Under the mat of a delivery robot's bin lies a drain, and this part bridges it.

1. The drain opening in the floor is 172 × 264 mm with corner radii of 34 mm. The floor is 3 mm thick, and the part's top should be level with it.
2. A ledge runs all round below the opening. It leaves 159 × 251 mm unsupported.
3. Goods of 10 kg may stand in the middle, a load of 100 N.
4. Half a litre of spilt drink must drain at once. The soft mat above will be punched to match this part.
5. Cleaning staff take it out from above by hand, without a tool, and wipe it.
6. Juice, coffee and cleaning water reach it daily.
7. 1,200 are needed a year.

The part is a perforated plate that drops into the opening: 171 × 263 mm, 0.5 mm clear all round, resting on the ledge without fasteners. Sheet of 3.04 mm lies level with the 3 mm floor.

Holes of 12 mm at 20 mm pitch, 7 across and 11 along, open 77 × 113 = 8,700 mm² and leave 8 mm bars. Taking the 100 N on a strip 100 mm wide across the 159 mm span, 40 mm of metal is left between the holes. The stress is 100 × 159 / 4 / (40 × 3.04² / 6) = 65 MPa, about a third of the yield of 5052-H32.

A 24 mm hole near the rear edge takes a finger to lift the plate out. It is the only hole outside the pattern.

Aluminium is light to lift and, with 15 µm of anodising, stands juice and cleaning water. Laser cutting makes outline and holes in one go. Tumbling takes the edges off for the hands that wipe it.

The part in CadQuery (millimetres):

```python
"""Grate. It lies flush in the bin's floor, under the mat."""

import cadquery as cq

SHEET = 3.04


def grid(columns, rows, pitch, about=(0, 0)):
    return [(about[0] + (i - (columns - 1) / 2) * pitch, about[1] + (k - (rows - 1) / 2) * pitch) for k in range(rows) for i in range(columns)]


SUMP = (164, 256, 37)
SUMP_Y = -26
SUMP_CORNER = 30
DRAIN_RIM = 4
DRAIN_D, DRAIN_HOLES = 12, grid(7, 11, 20, (0, SUMP_Y - 10))


def sump_block(grow, height):
    return (
        cq.Workplane("XY", origin=(0, SUMP_Y, 0))
        .rect(SUMP[0] + 2 * grow, SUMP[1] + 2 * grow)
        .extrude(height)
        .edges("|Z")
        .fillet(SUMP_CORNER + grow)
    )


grate = (
    sump_block(DRAIN_RIM - 0.5, SHEET)
    .faces(">Z")
    .workplane(origin=(0, 0, 0))
    .pushPoints(DRAIN_HOLES)
    .hole(DRAIN_D)
    .pushPoints([(0, SUMP_Y + SUMP[1] / 2 - 16)])
    .hole(24)  # a finger lifts it by the large hole
)

result = grate
```
